A suction cup's stem: it carries the cup and leads its air sideways to a hose fitting. All lengths run from its inner end, which rests on a plastic bulkhead.

It lies in a split housing. The end wall's inner face is 11.3 mm from the bulkhead; the wall is 1.8 mm thick with a 6.3 mm hole. A rib 4.15 mm from the axis should keep the stem from turning, and screw bosses stand 4.7 mm from the axis on both sides.

The cup pushes onto a 6 mm diameter, up to 5 mm deep, outside the wall. A bead in its neck lies between 13.8 and 15.8 mm and needs a 5 mm diameter. The hose fitting screws in square to the axis at 5.1 mm, on the side away from the rib: M3, thread 3.6 mm long, with a flat gasket 4.6 mm across.

Pushing the cup on takes 50 N. The air path should be at least 1.2 mm wide and airtight. 2,000 a year.

An M3 thread that seals, in a part this small, suggests metal. Free-cutting brass C360 turns quickly from hexagon bar, and the bar's own flats do two jobs: one faces the rib and stops rotation, the opposite one seats the gasket.

Hexagon 8 measures 9.24 mm across corners, which just passes between bosses 9.4 mm apart. It is left 11 mm long, 0.3 mm short of the room. Its shoulder is wider than the 6.3 mm hole, so the cup cannot pull the stem out. Its inner end spreads the 50 N over about 55 mm² of bulkhead, or 0.9 MPa.

The neck is turned to 6 mm, with a 5 mm groove for the cup's bead and a 0.5 mm chamfer to start the cup. The total length is 18 mm, so 4.9 mm stands outside the wall.

A blind 2 mm bore runs in from the cup's end. The cross hole, drilled and tapped M3 in a jig, meets it at 5.1 mm.

The part in build123d (millimetres):

```python
"""Air stem."""

from build123d import *

TOOL_L = 63
TOOL_WALL = 1.8
TOOL_HOSE_X = 55
STEM_HEX, STEM_HEX_L, STEM_D, STEM_L, STEM_BORE, STEM_GROOVE = 8, 11, 6, 18, 2, (5, 13.8, 15.8)  # groove: diameter, from, to
STEM_PLAY = 0.3
STEM_X = TOOL_L - TOOL_WALL - STEM_HEX_L - STEM_PLAY
STEM_PORT = TOOL_HOSE_X - STEM_X


def turned(*profile):
    """A body of revolution about z from (radius, z) points."""
    with BuildPart() as body:
        with BuildSketch(Plane.XZ):
            Polygon(*profile, align=None)
        revolve(axis=Axis.Z)
    return body.part


STEM_BORE_END, STEM_PORT_DEPTH, STEM_THREAD_DEPTH, STEM_LEAD = STEM_PORT - 2, 5.5, 4, 0.5

groove_d, groove_from, groove_to = STEM_GROOVE
with BuildPart() as stem:
    with BuildSketch():
        RegularPolygon(STEM_HEX / 2, 6, major_radius=False)
    extrude(amount=STEM_HEX_L)
    add(turned((0, STEM_HEX_L), (STEM_D / 2, STEM_HEX_L), (STEM_D / 2, groove_from), (groove_d / 2, groove_from), (groove_d / 2, groove_to), (STEM_D / 2, groove_to),
               (STEM_D / 2, STEM_L - STEM_LEAD), (STEM_D / 2 - STEM_LEAD, STEM_L), (0, STEM_L)))
    add(turned((0, STEM_L), (STEM_BORE / 2, STEM_L), (STEM_BORE / 2, STEM_BORE_END), (0, STEM_BORE_END - 0.3 * STEM_BORE)), mode=Mode.SUBTRACT)
    with Locations(Pos(0, STEM_HEX / 2, STEM_PORT) * Rot(90, 0, 0)):  # tapped M3 for the hose nipple
        add(turned((0, 0), (1.5, 0), (1.5, STEM_THREAD_DEPTH), (1.25, STEM_THREAD_DEPTH), (1.25, STEM_PORT_DEPTH), (0, STEM_PORT_DEPTH + 0.75)), mode=Mode.SUBTRACT)

result = stem.part
```
